An operator's index finger opens and closes a distant gripper by turning a servo shaft under the handle. Design the lever for it. Datum: the shaft, left to right; y is back, z up.

- Servo discs: 19.2 mm across, 37 mm over their faces, four M3 threads each on a 14 mm circle. The driven disc is on the left in one arm and on the right in the other; one part must suit both. The driven disc (horn) has a centre screw, whose domed 5.6 mm head stands 0.9 mm proud. The other disc (idler) runs free and can slide 0.4 mm out along its pivot.
- The case between them is 24.7 mm deep (y), and its nose ends at z = -10.1 with 3.5 mm corner radii. The lever goes on from behind.
- The finger is up to 23 mm across its middle joint and sits 30 to 35 mm behind the shaft.
- Travel: at least 50° down to open and 15° up to squeeze. Both ends must stop on the servo's case, as the shaft has no stops.
- Only the finger loads it. Indoors.
- Quantity: 200 a year.

The finger must push both ways, so it gets a closed ring and not a trigger. The bore is 24 mm, the wall 3 mm, the width 15 mm, with rounded inner edges, and its centre lies 32.5 mm behind the shaft.

Two cheeks, 7 and 4.5 mm thick, reach to both discs. Each has the full set of four screw holes, so the driven disc can be on either side. A bar behind the servo joins them. It starts 15.5 mm from the shaft, and the nose's corners reach 14.5 mm, so it passes them by 1 mm.

Both stops come from one toe, which runs forward under the nose with 2.4 mm of air at rest. Its upper face meets the rear corner of the nose at 17.5° of squeeze, and its front edge meets the other corner at 60° open.

The lever is printed in PLA lying on its underside, so the layers run along the cheeks. Only the toe rests on the bed, so the ring and both cheeks need support.

CAD program (FreeCAD, mm):

```python
"""Finger lever."""

import math

import FreeCAD as App
import Part
from FreeCAD import Vector

DISC_D = 19.2
DISC_FACE = 18.5
DISC_PCD = 14
FIT = 0.2
LEAD_IN = 0.6
FORK_PLAY = 0.4  # the lever is so much wider inside than the discs; its screws then draw the idler out along its pivot
PILOT_D, SEAT_H, SEAT_W, SEAT_HALF = DISC_D + FIT, 0.7, 2, 35  # the hollow in which a disc lands, and its rim
M3_CLEAR, M3_HEAD, M3_FLOOR = 3.4, 5.9, 3.5
GROOVE_W, GROOVE_DEPTH, GROOVE_DRAFT = 6, 1.4, 35  # lets a cheek pass the domed 5.6 head of the horn's centre screw
CHEEK_R = 11.5
LEVER_R, LEVER_T, LEVER_THIN, LEVER_BAR, LEVER_BAR_W, LEVER_HEEL = 11, 7, 4.5, (15.5, 20), 8, 15
LEVER_TOE_Y, LEVER_TOE_Z, LEVER_TOE_T = 4.5, 12.5, 3.5  # under the servo's nose, on which it lands when the lever is open
LEVER_DISH_D, LEVER_DISH, LEVER_EYE = 20, 0.8, 4
RING_Y, RING_D, RING_BORE, RING_W = 32.5, 30, 24, 15  # takes the middle joint of a man's index finger, 21 to 23; behind the servo
DISC_HOLE = DISC_PCD / math.sqrt(2)  # side of the square of horn holes
CHEEK_FACE = DISC_FACE + FORK_PLAY / 2


def frame(s):
    """A cheek's inner face on side s: z points out through the cheek, y away from the finger."""
    turn = App.Rotation(Vector(0, 0, s), Vector(0, -1, 0), Vector(s, 0, 0), "ZXY")
    return App.Placement(Vector(s * CHEEK_FACE, 0, 0), turn).toMatrix()


def prism(points, direction):
    """A closed polygon, extruded."""
    return Part.Face(Part.makePolygon(points + points[:1])).extrude(direction)


def slot(low, high, r, z):
    """Outline of a slot along y, its end arcs centred on low and high."""
    return Part.Wire([
        Part.Arc(Vector(r, high, z), Vector(0, high + r, z), Vector(-r, high, z)).toShape(),
        Part.LineSegment(Vector(-r, high, z), Vector(-r, low, z)).toShape(),
        Part.Arc(Vector(-r, low, z), Vector(0, low - r, z), Vector(r, low, z)).toShape(),
        Part.LineSegment(Vector(r, low, z), Vector(r, high, z)).toShape(),
    ])


def arc_block(section, middle, half):
    """A section (radius, height), turned about z by half degrees to each side of middle."""
    points = [Vector(r, 0, h) for r, h in section]
    face = Part.Face(Part.makePolygon(points + points[:1]))
    face.rotate(Vector(0, 0, 0), Vector(0, 0, 1), middle - half)
    return face.revolve(Vector(0, 0, 0), Vector(0, 0, 1), 2 * half)


def horn_holes(reach):
    """Four counterbored holes over a disc at z = 0, and room for the horn's centre screw."""
    holes = []
    for x in (-DISC_HOLE / 2, DISC_HOLE / 2):
        for y in (-DISC_HOLE / 2, DISC_HOLE / 2):
            holes.append(Part.makeCylinder(M3_CLEAR / 2, M3_FLOOR, Vector(x, y, 0)))
            holes.append(Part.makeCylinder(M3_HEAD / 2, reach - M3_FLOOR, Vector(x, y, M3_FLOOR)))
    r = GROOVE_W / 2
    top = r - GROOVE_DEPTH * math.tan(math.radians(GROOVE_DRAFT))
    groove = Part.makeLoft([slot(0, CHEEK_R, r, 0), slot(0, CHEEK_R, top, GROOVE_DEPTH)], True, True)
    return groove.multiFuse(holes)


def disc_seat():
    """A curved shoulder on a cheek's inner face, z = 0: the lever slides on until the disc lies in it."""
    r = PILOT_D / 2
    return arc_block(((r, 0), (r, -SEAT_H), (r + SEAT_W - SEAT_H, -SEAT_H), (r + SEAT_W, 0)), -90, SEAT_HALF)


def cheek_bevel(radius, drop, wide, deep):
    """What is taken off a cheek's inner edge, z = 0, round its end and down to y = -drop."""
    block = Part.makeBox(3 * radius, 2 * radius + drop, deep, Vector(-1.5 * radius, -drop, 0))
    core = Part.makeLoft([slot(-2 * drop, 0, radius - wide, 0), slot(-2 * drop, 0, radius + FIT, deep)], True, True)
    return block.cut(core)


def make_cheek(s, thick, heel):
    """The cheek on side s, with its seat for the disc."""
    far = LEVER_BAR[1]
    x = s * CHEEK_FACE

    def leave(start, end):
        """Where the straight side from (0, start) to (far, end) leaves the round end."""
        rise = end - start
        t = max(0, -2 * start * rise / (far**2 + rise**2))
        return Vector(x, far * t, start + rise * t)

    top, bottom = leave(LEVER_R, LEVER_BAR_W / 2), leave(-LEVER_R, -heel)
    arc = Part.Arc(top, Vector(x, -LEVER_R, 0), bottom).toShape()
    sides = Part.makePolygon([bottom, Vector(x, far, -heel), Vector(x, far, LEVER_BAR_W / 2), top])
    cheek = Part.Face(Part.Wire([arc] + sides.Edges)).extrude(Vector(s * thick, 0, 0))
    cheek = cheek.makeFillet(2, [e for e in cheek.Edges if e.BoundBox.YMin > far - 0.1 and e.BoundBox.ZLength < 0.1])
    cheek = cheek.makeChamfer(LEAD_IN, [e for e in cheek.Edges if abs(e.CenterOfMass.x) > CHEEK_FACE + thick - 0.1])
    cheek = cheek.cut(cheek_bevel(LEVER_R, 2, LEAD_IN, LEAD_IN + FIT).transformed(frame(s)))
    return cheek.fuse(disc_seat().transformed(frame(s))).removeSplitter()


def make_finger_lever():
    near, far = LEVER_BAR
    horn, idler = frame(-1), frame(1)
    horn_cheek = make_cheek(-1, LEVER_T, LEVER_HEEL)
    idler_cheek = make_cheek(1, LEVER_THIN, LEVER_BAR_W / 2)

    # the bar across the servo's nose
    bar = prism([Vector(x, near, z) for x, z in (
        (-CHEEK_FACE, LEVER_BAR_W / 2), (-CHEEK_FACE, -LEVER_TOE_Z), (RING_W / 2, -LEVER_TOE_Z),
        (RING_W / 2 + 4, -LEVER_BAR_W / 2), (CHEEK_FACE, -LEVER_BAR_W / 2), (CHEEK_FACE, LEVER_BAR_W / 2),
    )], Vector(0, far - near, 0))

    low = -LEVER_TOE_Z - LEVER_TOE_T
    toe = prism([Vector(-CHEEK_FACE - LEVER_T / 2, y, z) for y, z in (
        (LEVER_TOE_Y, -LEVER_TOE_Z), (LEVER_TOE_Y, low + 1.5), (LEVER_TOE_Y + 1.5, low),
        (far - 1.5, low), (far, low + 1.5), (far, -LEVER_TOE_Z),
    )], Vector(CHEEK_FACE + (LEVER_T + RING_W) / 2, 0, 0))

    # the finger ring, its mouths rounded
    start, along = Vector(-RING_W / 2, RING_Y, 0), Vector(1, 0, 0)
    ring = Part.makeCylinder(RING_D / 2, RING_W, start, along).cut(Part.makeCylinder(RING_BORE / 2, RING_W, start, along))
    ring = ring.makeFillet(1, [e for e in ring.Edges
                               if isinstance(e.Curve, Part.Circle) and e.Curve.Radius < RING_BORE / 2 + 0.1])

    lever = horn_cheek.multiFuse([idler_cheek, bar, toe, ring]).removeSplitter()
    lever = lever.cut(horn_holes(LEVER_T).transformed(horn))
    lever = lever.cut(horn_holes(LEVER_THIN).transformed(idler))
    eye = Part.makeCylinder(LEVER_EYE / 2, LEVER_THIN)
    dish = Part.makeCylinder(LEVER_DISH_D / 2 - LEAD_IN, LEVER_DISH, Vector(0, 0, LEVER_THIN - LEVER_DISH))
    return lever.cut(eye.fuse(dish).transformed(idler)).removeSplitter()


result = make_finger_lever()
Part.show(result)
```
